- Part of a robot's forearm that rolls 90 degrees each way and carries the wrist servo.
- Datum: wrist axis, along y; z up the forearm.
- Roll servo above: horn face down at z = 50.5, 18 across, four M2 threads on a 13 mm circle, centre screw head 4.8 across and 2.8 high.
- Fixed forearm: bearing bore 26.5 mm from z = 32 to 38, and a 32 mm room above it, where a flat 1.2 mm lead is coiled. The lead, with its 10 x 4 plug, goes on to the wrist servo.
- Wrist servo: shaft along y, 9 to nose (down), 23 to tail; 26 deep, lugs 27.6 wide; M2 threads on both faces at z = 7 and 19.5, x = ±11.5. On each face an 18 mm horn, out to y = ±17.5; in each flank a lead's socket at z = -1.5, of which the one toward +x feeds the gripper.
- The hand's cheeks swing 60 degrees each way, from y = ±17.5 outward. From 12 to 21 below the wrist they step in to y = ±13, and from 21 down the gripper's servo lies between them.
- Load: 100 g, 87 mm below the wrist. 40 a year.

The servo's shaft shouldn't carry the hand's bending, so a 26.3 mm journal runs in the forearm's bore with 0.1 mm of play all round. The journal lies 15.5 mm from the horn, so the shaft must lean 0.4 degrees before the journal touches, and carries the bending itself until then. A 26 mm journal, with 0.25 mm of play, would touch only at 0.9 degrees. Printing can use up so small a gap, so I sand the journal where it binds, just until it turns freely. The fixed forearm is screwed tight only with the journal in its bore, so that the two run true. With the forearm level, hand and load give about 0.22 N m at the horn. Over 15.5 mm that is 14 N on the journal, about 0.12 MPa on the 4.6 mm between the lead-ins. PETG runs well enough at that. I print the piece standing on the end of its stem, so that the journal comes out round. The flat shoulder then overhangs the journal by up to 7 mm, and the windows' edges beside the slits by about 4, so both need support.

Above the journal a 22 mm stem reaches the horn and leaves 5 mm all round for the coiled lead. It is hollow, with a 4 mm end plate for the horn screws. Windows of 10.6 x 4.6 pass the plug, and a slanted 1.2 mm slit under each grips the lead, so that rolling winds the coil and doesn't pull on the plug. There are two windows, one for each arm, so left and right share one piece.

The wrist servo slides in from below, and the lower end is rounded to clear the swinging hand.

CAD program (FreeCAD, mm):

```python
"""Lower forearm. About the wrist axis. From its journal, a stem reaches up to the horn of the roll servo."""

import FreeCAD as App
import Part
from FreeCAD import Vector

SIDES = (1, -1)
X, Y, Z = Vector(1, 0, 0), Vector(0, 1, 0), Vector(0, 0, 1)
FAR = 150  # the length of a cut that runs right out of its piece
FOREARM = 113  # elbow to wrist
MINI_TAIL = 23
MINI_HEIGHT = 26
MINI_FACE = MINI_HEIGHT / 2
MINI_LUGS = (4.5, 22, 27.6)  # from, to, width
MINI_HOLES = [(x, y) for x in (7, 19.5) for y in (-11.5, 11.5)]
MINI_HORN_D, MINI_HORN_T, MINI_CIRCLE, MINI_PILOT = 18, 4, 13, 4.8
MINI_HORN_FACE = MINI_FACE + 0.5 + MINI_HORN_T
PLAY = 0.2  # round a servo in its pocket
MINI_LEAD_D = 1.2
PLUG_WAY = 10.6  # passes a bus plug, which is 10 x 4
LEAD_IN = 0.6  # at the mouth of a pocket
CLEAR = {2: 2.4, 2.2: 2.6, 2.5: 2.9, 2.9: 3.4, 3: 3.4, 4: 4.5}
SUNK_HEAD_D, SUNK_HEAD_H = 4.5, 1.25  # ISO 10642 M2
FORK_OUT = 26
ROLL_SEAM = -81
ROLL_SERVO_TOP = -32
ROLL_HORN_Z = ROLL_SERVO_TOP - MINI_FACE - MINI_HORN_FACE
JOURNAL_D, JOURNAL_BORE, JOURNAL_L = 26.3, 18, 6  # 0.1 of play all round in the forearm's bore, so that the journal soon takes the bending
STEM_D = 22
STEM_WINDOW_H, STEM_SLIT_LEAN = 4.6, 40  # the window passes the lead's plug, and the slanted slit under it grips the lead
WRIST_TOP = FOREARM + ROLL_SEAM - 0.2
WRIST_ROWS = [(WRIST_TOP, -18.7, 18.7, 39.2, 17), (22, -18.8, 18.8, 38, 13), (12, -19, 19, 34, 9), (-12, -19, 19, 34, 9)]
WRIST_NOSE_R = 20.3
HAND_T = 4  # thickness of the stem's end plate, and of the hand's palm plates
PALM_FACE = MINI_FACE + HAND_T
PALM_STEP = (12.5, 21.5)  # below the wrist, the cheek steps in to the plate


def block(xs, ys, zs):
    """A box between two values each of x, y and z."""
    return Part.makeBox(xs[1] - xs[0], ys[1] - ys[0], zs[1] - zs[0], Vector(xs[0], ys[0], zs[0]))


def about(half):
    return -half, half


def rod(d, start, end):
    """A cylinder along z."""
    return Part.makeCylinder(d / 2, end - start, Vector(0, 0, start))


def chamfered_rod(d, start, end, size):
    """The same with its top edge chamfered."""
    shape = rod(d, start, end)
    return shape.makeChamfer(size, [e for e in shape.Edges if e.CenterOfMass.z > end - 0.001])


def sunk_hole(shape, at, way, grip, out=0):
    """Cuts a hole for an M2 countersunk screw whose top lies at the point and faces the way given."""
    shape = shape.cut(Part.makeCylinder(CLEAR[2] / 2, grip, at - way * grip, way))
    shape = shape.cut(Part.makeCone(1, SUNK_HEAD_D / 2, SUNK_HEAD_H, at - way * SUNK_HEAD_H, way))
    if out:
        shape = shape.cut(Part.makeCylinder(SUNK_HEAD_D / 2, out, at, way))
    return shape


def rounded_rectangle(width, length, corner, z, middle=0):
    """A wire across z, centred on x = middle."""
    dx, dy = width / 2 - corner, length / 2 - corner
    arcs = []
    for k, (sx, sy) in enumerate(((1, 1), (-1, 1), (-1, -1), (1, -1))):
        arcs.append(Part.makeCircle(corner, Vector(middle + sx * dx, sy * dy, z), Z, 90 * k, 90 * k + 90))
    edges = []
    for k, arc in enumerate(arcs):
        following = arcs[(k + 1) % 4]
        edges += [arc, Part.makeLine(arc.valueAt(arc.LastParameter), following.valueAt(following.FirstParameter))]
    return Part.Wire(edges)


def lead_in(width, length, z, corner=0.2):
    """Chamfers the mouth of a rectangular pocket that opens downward at z."""
    return Part.makeLoft([rounded_rectangle(width + 2 * more, length + 2 * more, corner + more, z + LEAD_IN - more)
                          for more in (LEAD_IN, 0)], True, True)


def rounded_sections(rows):
    """Rounded rectangles across z for a loft: height, the two sides in x, depth, corner radius."""
    return [rounded_rectangle(outer - inner, depth, corner, z, (inner + outer) / 2)
            for z, inner, outer, depth, corner in rows]


horn, low, neck = FOREARM + ROLL_HORN_Z, WRIST_ROWS[-1][0], FOREARM + ROLL_SEAM + JOURNAL_L

# all that the palm leaves free
nose = MINI_FACE - 0.4
swept = Part.makeCylinder(WRIST_NOSE_R, 2 * nose, Vector(0, -nose, 0), Y)
swept = swept.multiFuse([Part.makeCone(WRIST_NOSE_R, PALM_STEP[0] - 2, PALM_FACE + 1 - nose, Y * (side * nose), Y * side)
                         for side in SIDES])
swept = swept.fuse(block(about(FAR), about(FAR), (2, FAR))).removeSplitter()

lower = Part.makeLoft(rounded_sections(WRIST_ROWS), True, True)
lower = lower.common(swept).removeSplitter()
lower = lower.fuse(chamfered_rod(JOURNAL_D, WRIST_TOP, neck, 0.6)).removeSplitter()
lower = lower.fuse(chamfered_rod(STEM_D, neck, horn, 0.6)).removeSplitter()
lower = lower.cut(block(about(MINI_LUGS[2] / 2 + PLAY), about(MINI_FACE + 0.1), (low, MINI_TAIL + PLAY)))
lower = lower.cut(lead_in(MINI_LUGS[2] + 2 * PLAY, MINI_HEIGHT + 0.2, low))
lower = lower.cut(block(about(MINI_LUGS[2] / 2 + 3.2), about(6), (low, WRIST_TOP - 2)))  # ways for the leads
lower = lower.cut(block((0, FAR), about(3), (low, 2)))
lower = lower.cut(Part.makeCylinder(MINI_HORN_D / 2 + 0.4, 2 * FORK_OUT, Vector(0, -FORK_OUT, 0), Y))
lower = lower.cut(block(about(MINI_HORN_D / 2 + 0.4), about(FORK_OUT), (low, 0)))
lower = lower.cut(rod(JOURNAL_BORE, 0, horn - HAND_T)).removeSplitter()

# Where the lead passes the stem's wall
wall = (STEM_D + JOURNAL_BORE) / 4
sill, slit_foot = horn - HAND_T - STEM_WINDOW_H, neck + 0.4
for side in SIDES:  # one for each arm
    window = Part.Face(rounded_rectangle(PLUG_WAY, STEM_WINDOW_H, 1.5, -STEM_D / 4)).extrude(Z * (STEM_D / 2))
    window.rotate(Vector(0, 0, 0), X, 90)
    window.translate(Vector(0, side * wall, sill + STEM_WINDOW_H / 2))
    lower = lower.cut(window).removeSplitter()
    slit = block(about(STEM_D / 6), about(MINI_LEAD_D / 2), (0, STEM_WINDOW_H))
    slit.rotate(Vector(0, 0, 0), Z, 90 * side - STEM_SLIT_LEAN)
    slit.translate(Vector(0, side * wall, slit_foot))
    lower = lower.cut(slit).removeSplitter()
    lower = lower.makeFillet(0.4, [e for e in lower.Edges
                                   if abs(e.Length - (sill - slit_foot)) < 0.001
                                   and abs(e.CenterOfMass.z - (sill + slit_foot) / 2) < 0.001
                                   and e.CenterOfMass.y * side > 0])

lower = lower.cut(rod(MINI_PILOT + 0.3, 0, horn))
for x, y in ((1, 0), (0, 1), (-1, 0), (0, -1)):
    lower = sunk_hole(lower, Vector(x * MINI_CIRCLE / 2, y * MINI_CIRCLE / 2, horn - HAND_T), Z * -1, HAND_T)
for side in SIDES:
    for z, x in MINI_HOLES:
        lower = sunk_hole(lower, Vector(x, side * (PALM_FACE - 1), z), Y * side, HAND_T, 5)

result = lower.removeSplitter()
Part.show(result)
```
